- Four of these hold up the plastic top cover of a mobile robot's base, one near each corner; 400 a year.
- Below: a steel plate 8 mm thick with a 6.6 mm hole for a screw from underneath.
- Above: the cover's underside, 98 mm over the plate. Its hole is 7.5 mm for an M6 screw, so that the plastic can grow and slide when warm.
- Load: a quarter of the cover's 5 kg or so. Cargo rests on other posts.
- Indoors, dry. The cover comes off for service, so the upper screw is undone now and then while the pillar stays put.

With so little load, the seat and the threads set the size, not strength. The pillar is a 16 mm round bar of 6061-T6, turned to 98 mm and anodised.

Both ends have an M6 thread 14 mm deep. The lower screw fixes the pillar to the plate for good, and the upper one can be undone without disturbing it.

The 0.5 mm edge chamfers leave an end face 15 mm across. Around the cover's 7.5 mm hole that is a ring 3.75 mm wide, enough for the plastic to rest on even when it has slid to one side. The two ends are alike, so the pillar can't be fitted upside down.

The part in FreeCAD (millimetres):

```python
"""Cover pillar."""

import FreeCAD as App
import Part
from FreeCAD import Vector

PITCH = {2: 0.4, 2.5: 0.45, 3: 0.5, 4: 0.7, 5: 0.8, 6: 1, 8: 1.25, 10: 1.5, 12: 1, 16: 1.5}  # M12 and M16 are the fine threads of switches and glands
SKIRT_TOP = 234
MAIN_Z = 128
MAIN_T = 8
MAIN_TOP = MAIN_Z + MAIN_T
PILLAR_D = 16


def tapped(m, depth):
    """A blind thread, plain at its major diameter; it is drilled three pitches deeper."""
    core, end = m - PITCH[m], depth + 3 * PITCH[m]
    thread = Part.makeCylinder(m / 2, depth + 0.3, Vector(0, 0, -depth))
    drill = Part.makeCylinder(core / 2, end - depth, Vector(0, 0, -end))
    tip = Part.makeCone(0, core / 2, 0.3 * core, Vector(0, 0, -end - 0.3 * core))
    return thread.multiFuse([drill, tip])


def make_cover_pillar():
    length = SKIRT_TOP - MAIN_TOP
    pillar = Part.makeCylinder(PILLAR_D / 2, length)
    rims = [e for e in pillar.Edges if isinstance(e.Curve, Part.Circle)]
    pillar = pillar.makeChamfer(0.5, rims)
    hole = tapped(6, 14)
    pillar = pillar.cut(hole.translated(Vector(0, 0, length)))
    return pillar.cut(hole.rotated(Vector(0, 0, 0), Vector(1, 0, 0), 180))


result = make_cover_pillar()
Part.show(result)
```
